Needed: the piece that joins a robot's last wrist joint to its tool flange and holds the tool's socket. Distances run from the joint's front face toward the tool; angles from the socket.

- Joint: a Ø65 spigot from −2 to 9 mm, resting on its tip, Ø64 with an O-ring beyond 6 mm; eight radial M3 at 3.5 mm, the first at 22.5°; a Ø3 key at 0°, 0.2 mm, 1.2 mm proud. A rubber band on a Ø73 seat covers the screws up to 8.5 mm. The sleeve's rear 2 mm turns inside the lip of the joint's housing, bore Ø73.8, and a felt ring there rubs on its end.
- Tool flange: Ø63, with a Ø62 rear part that carries an O-ring. Its back is at 19.3 mm and its face at 39 mm; the front 7 mm of the Ø63 must stay free. Six radial stainless M2.5 at 24 mm, every 45° from 67.5°.
- Socket: M8 × 1, 9 mm of thread, 10 mm hexagon on a 1.5 mm sealing ring, at 14.5 mm; a socket spanner must fit.
- Peak torque 36 Nm, about the axis or tilting the tool; IP54.
- Stay within the joint's Ø76.

It is a plain sleeve, so it is turned from 6061-T6 tube, then milled, drilled and anodised. It is Ø75 and 34 mm long, and stops at 32 mm to leave the flange's pilot free.

Inside, a Ø58 room holds the wires. Its front edge is the shoulder for the tool flange, and a slightly smaller bore behind the Ø63 seat closes on the O-ring.

The socket seals on a flat, milled 2.2 mm deep and about 25 mm wide. This leaves 6.3 mm of wall for the thread. A socket spanner reaches over the band's seat, but on its ring the hexagon starts 0.3 mm above that seat, so the spanner fits while the band is off. The flat runs out half a millimetre under the rubber band, which hides its end in the metal; the band's edge stands 2.2 mm above the flat.

The six flange screws are countersunk and keep away from the socket's side. At 36 Nm of torsion each takes 36 / (6 × 0.0315) = 190 N; when 36 Nm tilts the tool, the worst takes about twice that, 380 N. A stainless M2.5 clamps with about 1.1 kN, so its friction bears only 0.15 × 1100 = 165 N. By friction alone the flange would slip at the peak and work its screws loose. The Ø63 seat, 9 mm long, is therefore assembled with medium-strength retaining compound and its activator, since the compound cures poorly on anodised aluminium: tilting loads the seat with 36 000 / (π × 31.5² × 9) = 1.3 N/mm², well within its strength: it holds over 6 N/mm² on steel, and half of that on aluminium would still be twice the load. The wires behind the flange are reached from the joint's end, so the bond can stay.

CAD program (FreeCAD, mm):

```python
"""Tool body. z = 0 is the joint's front face, and the tool lies toward -z: the brief's distances are negative here. x points to the socket."""

import FreeCAD as App
import Part
from FreeCAD import Vector

TOOL_REACH = 89
CLEAR = {2: 2.4, 2.5: 2.9, 3: 3.4, 4: 4.5, 5: 5.5, 6: 6.6, 8: 9}
HEAD, SUNK = {2.5: 5.6, 3: 6.72, 4: 7.5}, 0.2  # countersunk heads, ISO 10642 and at M4 DIN 965; how far they lie under a round face
LEAD_IN = 0.5
SLIP = 0.01
COLLAR = 10.5
COLLAR_WALL = 4
BAND_WALL = 1
SCREW_IN, STEP_IN = {3: 5.5, 4: 5.9}, {3: 7.5, 4: 8.5}  # by thread: from the collar's end to the screws, and to the step in its bore
KEY = 3
KEYWAY_LENGTH = 4.2
KEYWAY_DEPTH = 1.8
KEYWAY_ROUND = 0.8
LAP = 2
NOSE = 3.5
NOSE_STEP = 0.5
INNER_SCREW = 2.5


class Seam:
    def __init__(self, r, screws, thread):
        self.r = r  # outside
        self.screws = screws  # their friction alone bears the peak moment: 460 to 490 N on the worst M4, 280 N on the worst M3
        self.thread = thread
        self.groove = r - BAND_WALL
        self.bore = self.groove - COLLAR_WALL
        self.step = STEP_IN[thread]
        self.depth = self.step + NOSE
        self.angles = [(k + 0.5) * 360 / screws for k in range(screws)]


WRIST_SEAM = Seam(37.5, 8, 3)
BRANCH_Z = 50
TOOL_PILOT = 31.5  # the flange's seat, assembled with retaining compound: its six screws alone would slip at 36 Nm
TOOL_PILOT_LENGTH = 7
TOOL_FACE = BRANCH_Z - TOOL_REACH
TOOL_BODY_END = TOOL_FACE + TOOL_PILOT_LENGTH
TOOL_FLAT, TOOL_FLAT_TOP, TOOL_SOCKET_Z, TOOL_SCREW_Z = 35.3, LAP - COLLAR + 0.5, -14.5, -24  # the flat runs out under the band
TOOL_SCREW_ANGLES = [67.5 + 45 * k for k in range(6)]
TOOL_SHOULDER = -19.3
TOOL_ROOM = 29
TOOL_NOSE = -22.3


def chamfered(points):
    """An outline of (r, z) corners; a third value breaks that corner by so much."""
    out = []
    for k, (r, z, *edge) in enumerate(points):
        corner = Vector(r, 0, z)
        if not edge:
            out.append(corner)
            continue
        for other in (points[k - 1], points[(k + 1) % len(points)]):
            step = (Vector(other[0], 0, other[1]) - corner).normalize() * edge[0]
            out.append(corner + step)
    return out


def revolved(points):
    outline = chamfered(points)
    face = Part.Face(Part.makePolygon(outline + outline[:1]))
    return face.revolve(Vector(0, 0, 0), Vector(0, 0, 1), 360)


def radial(r, angles, z):
    """Places on a cylinder, each with its z pointing outward."""
    outward = App.Placement(Vector(r, 0, z), App.Rotation(Vector(0, 1, 0), 90))
    return [App.Placement(Vector(0, 0, 0), App.Rotation(Vector(0, 0, 1), a)) * outward for a in angles]


def tapped(places, d, depth):
    """Plain holes that go down from each place."""
    hole = Part.makeCylinder(d / 2, depth + 0.5, Vector(0, 0, -depth))
    return [hole.transformed(place.toMatrix()) for place in places]


def countersunk(places, thread, depth):
    r, top = CLEAR[thread] / 2, HEAD[thread] / 2 + SUNK
    hole = revolved([(0, -depth), (r, -depth), (r, r - top), (top + 0.1, 0.1), (0, 0.1)])
    return [hole.transformed(place.toMatrix()) for place in places]


def seam_holes(seam, z=0):
    """The screws of a seam, from the collar's end face; the collar lies below it."""
    return countersunk(radial(seam.groove, seam.angles, z - SCREW_IN[seam.thread]), seam.thread, COLLAR_WALL + 1)


def socket_outline(seam, z=0):
    """The stepped bore of a collar that ends at z, from its mouth to its floor."""
    nose = seam.bore - NOSE_STEP
    return [(seam.bore, z, LEAD_IN), (seam.bore, z - seam.step), (nose, z - seam.step - NOSE_STEP), (nose, z - seam.depth)]


def keyway(seam, z=0):
    width = KEY + 2 * SLIP
    way = Part.makeBox(2 * KEYWAY_DEPTH, width, KEYWAY_LENGTH + 1,
                       Vector(seam.bore - KEYWAY_DEPTH, -width / 2, z - KEYWAY_LENGTH))
    upright = [e for e in way.Edges if e.BoundBox.ZLength > 1]
    return way.makeFillet(KEYWAY_ROUND, upright)


def tool_body_outline():
    seam = WRIST_SEAM
    return [(TOOL_PILOT, TOOL_BODY_END, LEAD_IN), (seam.r, TOOL_BODY_END, 1.5), (seam.r, LAP - COLLAR), (seam.groove, LAP - COLLAR), (seam.groove, LAP),
            *socket_outline(seam, LAP), (TOOL_ROOM, LAP - seam.depth), (TOOL_ROOM, TOOL_SHOULDER), (TOOL_PILOT - NOSE_STEP, TOOL_SHOULDER),
            (TOOL_PILOT - NOSE_STEP, TOOL_NOSE + NOSE_STEP), (TOOL_PILOT, TOOL_NOSE)]


seam = WRIST_SEAM
body = revolved(tool_body_outline())
body = body.cut(Part.makeBox(10, seam.r, TOOL_REACH, Vector(TOOL_FLAT, -seam.r / 2, TOOL_FLAT_TOP - TOOL_REACH)))
body = body.cut(seam_holes(seam, LAP))
body = body.cut(keyway(seam, LAP))
body = body.cut(countersunk(radial(seam.r, TOOL_SCREW_ANGLES, TOOL_SCREW_Z), INNER_SCREW, seam.r - TOOL_PILOT + 1))
body = body.cut(tapped(radial(TOOL_FLAT, [0], TOOL_SOCKET_Z), 8, TOOL_FLAT - TOOL_ROOM + 1))  # M8 x 1 panel socket

result = body.removeSplitter()
Part.show(result)
```
